Please draw the front sheet of a belt guard on a cam head; ten a year. All positions are from the camshaft's axis, with angles from the line to the motor.

The belt joins a pulley at the axis to one 134 mm away. A 1 mm steel band, 28 mm deep, will be welded to the back of your sheet. Its outside follows radii of 38 mm and 23 mm about the two pulley centres, with straight tangents. Four threaded M5 posts, hexagons 8 mm across flats and 45 mm long, stand on the head 47 mm from the axis, at 59° and 77° to either side of the line. The camshaft's end screw reaches 43 mm off the same surface. When the belt is tensioned the motor moves a little across the line, so the guard should turn slightly to suit. It must come off with one key.

The sheet has to close the band and reach four posts outside it. I use 1.5 mm DC01 steel, laser-cut flat, with no folds, and coated after the band is welded on. The main outline follows the band's outside edge, so the weld runs along a flush corner. On 45 mm posts, the flat sheet clears the shaft's end screw by almost 2 mm.

Two ears, 22 x 32 mm with 7 mm corners, stand out at 68° to either side, midway between the posts of each pair. Each ear has one slot, 24 x 5.5 mm, that takes both screws of its pair. The screws have about 2 mm of play along the slot, to let the whole guard turn into line with the belt. Across the slot they have only 0.5 mm. A 9.5 mm button head still bears on 2 mm of sheet at each side, and the ear keeps at least 4 mm of metal round the slot.

The band passes close to the two posts at 59°: their centres are 4.7 mm from its outside. Plain hexagons, whose corners reach 4.6 mm, would leave 0.1 mm, and the guard uses 0.15 mm for each 1 mm that it follows the motor across the line. I therefore ask the head's designer to have those two posts turned down to 8 mm round over their outer 30 mm, which is past the band's 28 mm. That leaves 0.7 mm for turning, bending and coating, and 15 mm of hexagon for a spanner. A weld in the corner under the ears would take up that gap, so I leave out the band's outside weld there.

CAD program (CadQuery, mm):

```python
"""Guard face."""

import math
import cadquery as cq

BOTH = (-1, 1)
CLEAR = {3: 3.4, 4: 4.5, 5: 5.5, 6: 6.6, 8: 9, 10: 11}
SHEET = 1.5
MOTOR_AT = (-129.1, -36)
BELT_CENTRES = math.hypot(*MOTOR_AT)
EAR_ANGLE = 68
EAR_SPREAD = 9
EAR_R = 47
GUARD_R = (38, 23)


def polar(r, degrees):
    return r * math.cos(math.radians(degrees)), r * math.sin(math.radians(degrees))


def teardrop(r0, r1, length):
    """Two circles, at the origin and further along x, with their tangents."""
    a = math.degrees(math.acos((r0 - r1) / length))
    (x0, y0), (x1, y1) = polar(r0, a), polar(r1, a)
    return (
        cq.Workplane("XY")
        .moveTo(x0, y0)
        .threePointArc((-r0, 0), (x0, -y0))
        .lineTo(length + x1, -y1)
        .threePointArc((length + r1, 0), (length + x1, y1))
        .close()
    )


def guard_face():
    face = teardrop(*GUARD_R, BELT_CENTRES).extrude(SHEET)
    ear = (
        cq.Workplane("XY")
        .box(22, 32, SHEET, centered=(True, True, False))
        .edges("|Z")
        .fillet(7)  # no outside weld on the band under the ears, where the posts pass it
        .translate((EAR_R - 4, 0, 0))
    )
    slot = (
        cq.Workplane("XY")
        .center(polar(EAR_R, EAR_SPREAD)[0], 0)
        .slot2D(24, CLEAR[5], 90)
        .extrude(SHEET)
    )
    for s in BOTH:
        face = face.union(ear.rotate((0, 0, 0), (0, 0, 1), s * EAR_ANGLE))
        face = face.cut(slot.rotate((0, 0, 0), (0, 0, 1), s * EAR_ANGLE))
    return face


result = guard_face()
```
